A seat carriage runs up and down the front of a 90 mm wide steel post, and this part is the surface it runs on. A roller, 35 mm across and 110 mm wide, presses on its front with up to 4.1 kN. Two small wheels run behind it, one on each side of the post, between 48.5 and 54.5 mm from the centreline, and keep the carriage from lifting off. Two more, as far from the centreline, run on its front 135 mm below the roller. Plastic glides on the carriage, 111 mm apart, slide along its two edges. Measured up the post from a datum, rolling contact reaches from -51 to 343 mm, and the roller's own part of it from 84 to 343 mm. M6 countersunk screws come through the post on its centreline at -20, 50, 110, 170, 230 and 280 mm. Each machine has one, 300 a year.

The part needs a flat front for the roller and the lower wheels, and a free edge on each side for the wheels behind. A plain flat bar gives both. I use bright S235, 110 x 6 mm, sawn to 410 mm. It overhangs the post by 10 mm a side, which takes in the whole width of the wheels.

It runs from -58 to 352 mm on the same datum, 7 mm and 9 mm past the last contact.

The roller passes over four of the screws, so the heads must lie below the surface. The countersinks are 13.5 mm across and about 3.5 mm deep, which leaves 2.5 mm of steel under them in the 6 mm bar. Bright bar is flat and smooth enough to roll on as it comes. After drilling it is blackened, since paint would wear off under the wheels.

The model, in CadQuery:

```python
"""Track."""

import cadquery as cq

CLEAR = {6: 6.6, 8: 9, 10: 11, 12: 13.5}                               # clearance holes
RACK_SCREWS = [(0, h) for h in (-20, 50, 110, 170, 230, 280)]          # on the centreline, up the post from the datum
TRACK_W, TRACK_T, SUNK_HEAD = 110, 6, 13.5                             # it overhangs the post, for the keeper wheels
TRACK_FROM, TRACK_L = -58, 410


track = (
    cq.Workplane("XY", origin=(0, TRACK_FROM + TRACK_L / 2, 0))
    .box(TRACK_W, TRACK_L, TRACK_T, centered=(True, True, False))
    .faces(">Z")
    .workplane(origin=(0, 0, 0))
    .pushPoints(RACK_SCREWS)
    .cskHole(CLEAR[6], SUNK_HEAD, 90)                                  # ISO 10642 M6
)

result = track
```
